A prosthetic thumb has two segments; this is the outer one. The wearer sets its angle by hand, and a sprung bolt in the inner segment locks it. Distances are from the joint pin.

- Inner segment: a 19 mm tube, bore 16.5, whose front edge is 10 mm ahead of the 3 mm pin.
- The bolt's nose is 2.42 mm across, with a 0.4 mm chamfer at its end. It slides along the inner segment's axis and ends 6 mm behind the pin.
- Lock at 0, 43 and 75° of bend; free travel to 77°.
- Front: a bonded cap with a 14.96 mm spigot, 2.5 long. The cap's rubber face stands 3.5 mm ahead of its seat and must lie 37.5 mm from the pin.
- Inner side: a glued rubber strip, 8 mm wide, facing 15° from the bending direction toward the pin's upper end.
- The lock holds 1.1 N m.
- Worn daily, low mass, bright. 40 a year.

The lock needs solid metal round the pin, while the rest should be light. I turn it from 7075-T6 bar at both ends: a solid 16.3 mm ball at the joint, and a 19 mm body bored to 15 mm from the front.

Three 2.5 mm holes, 2.2 mm deep, face the bolt at 0, 43 and 75°. The nose bears at about 7.2 mm from the pin, so 1.1 N m put 153 N on it, or roughly 38 MPa over its 1.65 mm of full contact.

The neck is 10.4 mm long, which leaves 0.4 mm to the inner tube's edge. The body ends at 34 mm, so the cap's rubber lies at 37.5 mm, and the bore takes its spigot.

A flat is milled 8.5 mm from the axis, turned 15°. It is 8.5 mm wide, enough for the strip, and leaves 1 mm of wall over the bore. A 3 mm vent opens the bore at the side. The piece is polished and anodised.

The part in build123d (millimetres):

```python
"""Thumb tip."""

import math
from build123d import *

SIDE_PLAY = 0.2
PIN_D = 3
THUMB_BEND = 75
THUMB_D = 19
THUMB_BORE, THUMB_TIP_BORE, THUMB_BORE_END = 16.5, 15, 12.5
THUMB_SPIGOT_D = THUMB_BORE - SIDE_PLAY
THUMB_TIP = 34
THUMB_NECK = 10.4
THUMB_VENT = (3, 14.5, 20)  # diameter, from the pin, degrees toward the back
FLANK_PAD_Z = 8.5
FLANK_PAD_TURN = 15
PINCH_BEND = 43
LOCK_BENDS = (0, PINCH_BEND, THUMB_BEND)
LOCK_D = 2.5
LOCK_DEPTH = 2.2
UP = (Align.CENTER, Align.CENTER, Align.MIN)


def outline(corners, plane=Plane.XY):
    """A face through corners (x, y, radius)."""
    with BuildSketch(plane) as sketch:
        with BuildLine():
            FilletPolyline(*[c[:2] for c in corners], radius=[c[2] for c in corners], close=True)
        make_face()
    return sketch.sketch


def box(x0, x1, y0, y1, r=0):
    return [(x0, y0, r), (x1, y0, r), (x1, y1, r), (x0, y1, r)]


def rod(at, along, d, length, mode=Mode.ADD):
    with Locations(Plane(at, z_dir=along)):
        Cylinder(d / 2, length, align=UP, mode=mode)


def drill(at, along, d, length, point=False):
    rod(at, along, d, length, Mode.SUBTRACT)
    if point:
        with Locations(Plane(at, z_dir=along).offset(length)):
            Cone(d / 2, 0, d / 2 * tan(31), align=UP, mode=Mode.SUBTRACT)


def sin(degrees):
    return math.sin(math.radians(degrees))


def cos(degrees):
    return math.cos(math.radians(degrees))


def tan(degrees):
    return math.tan(math.radians(degrees))


def turned(points, plane=Plane.XY):
    """Half the section of a turned piece, from (radius, height) points; a third number is the radius of the arc that leads there."""
    with BuildSketch(plane) as sketch:
        with BuildLine():
            for a, b in zip(points, [*points[1:], points[0]]):
                RadiusArc(a[:2], b[:2], -b[2]) if len(b) > 2 else Line(a[:2], b[:2])
        make_face()
    return sketch.sketch


def toward_back(degrees):
    """A direction across the thumb, from the upper end of its pin toward its back."""
    return Vector(cos(degrees), 0, -sin(degrees))


def thumb_tip_section():
    r, bore = THUMB_SPIGOT_D / 2, THUMB_TIP_BORE / 2
    return [(0, -r), (r, 0, r), (r, THUMB_NECK), (THUMB_D / 2, THUMB_NECK), (THUMB_D / 2, THUMB_TIP), (bore, THUMB_TIP), (bore, THUMB_BORE_END),
            (0, THUMB_BORE_END - bore * tan(31))]


LOCK_WAYS = [Vector(0, -cos(bend), sin(bend)) for bend in LOCK_BENDS]  # from the pin to the bolt's holes in the ball
FLANK = Rot(0, FLANK_PAD_TURN, 0) * Pos(0, 0, FLANK_PAD_Z)  # the flat under the rubber

with BuildPart() as tip:
    revolve(turned(thumb_tip_section()), axis=Axis.Y)
    drill((-THUMB_D, 0, 0), (1, 0, 0), PIN_D, 2 * THUMB_D)
    for out in LOCK_WAYS:
        drill(out * THUMB_SPIGOT_D / 2, -out, LOCK_D, LOCK_DEPTH, point=True)
    drill((0, THUMB_VENT[1], 0), toward_back(THUMB_VENT[2]), THUMB_VENT[0], THUMB_D)
    extrude(outline(box(-THUMB_D, THUMB_D, 0, THUMB_TIP), Plane(FLANK)), amount=THUMB_D, mode=Mode.SUBTRACT)

result = tip.part
```
